Pulling a ward cart's largest drawer loads the thin sheet end of its box through two screws, and that sheet must not bow. One stiffener is wanted on each side of the pull. Datum: the outer face of the drawer's end, at the middle of the drawer front; x across, z up, y forward.
- The sheet end, 0.9 mm steel, is flat from z -109 to 115.
- The screws are at x ±47.5, z 16, with 75 N forward on each.
- The pull's body fills the space out to x ±52.
- A hollow front is fitted afterwards. Its skin lies at y 22.8, and its upper and lower flanges at z ±115.8.
- The front's visible face must stay unmarked.
- Painted together with the drawer; 4,000 a year.

The front has to stay clean, so the stiffener is spot welded to the drawer's end and never touches the front. That calls for weldable sheet: 0.91 mm DC01, laser cut, bent once and coated with the box.

An angle does the job. Its 16 mm foot takes the welds and its 18 mm leg stands forward, 4.8 mm short of the front's skin. The leg sits at x = 55, 3 mm beside the pull and 7.5 mm from the screw line, with the foot turned away from the pull.

It is 222 mm long, from z -108 to 114, nearly the whole flat height. Taken alone as a beam, it sees at most 75 x 222 / 4 = 4.2 Nm. With a section modulus of about 77 mm³ that is 54 MPa, and it bows by less than 0.1 mm.

The model, in CadQuery:

```python
"""Deep stiffener."""

import cadquery as cq

T20 = 0.91
BEND_R = 1.2
HEIGHTS = {"Shallow": 76, "Medium": 155, "Deep": 234}
STIFFENER_FOOT = 16
STIFFENER_D = 18
STIFFENER_SHORT = 12


def make_stiffener(height):
    """An angle, spot welded upright on the drawer's end beside each of the pull's screws.

    The origin, midway up the foot's free edge, sits at x 71, y 0, z 3 from the brief's datum.
    The other stiffener is the same part at x -71, turned half round about y.
    """
    edge = BEND_R + T20
    return (
        cq.Workplane("XY")
        .moveTo(0, 0)
        .lineTo(-STIFFENER_FOOT + edge, 0)
        .tangentArcPoint((-edge, edge))
        .lineTo(-STIFFENER_FOOT, STIFFENER_D)
        .lineTo(-STIFFENER_FOOT + T20, STIFFENER_D)
        .lineTo(-STIFFENER_FOOT + T20, edge)
        .tangentArcPoint((BEND_R, -BEND_R))
        .lineTo(0, T20)
        .close()
        .extrude((height - STIFFENER_SHORT) / 2, both=True)
    )


result = make_stiffener(HEIGHTS["Deep"])
```
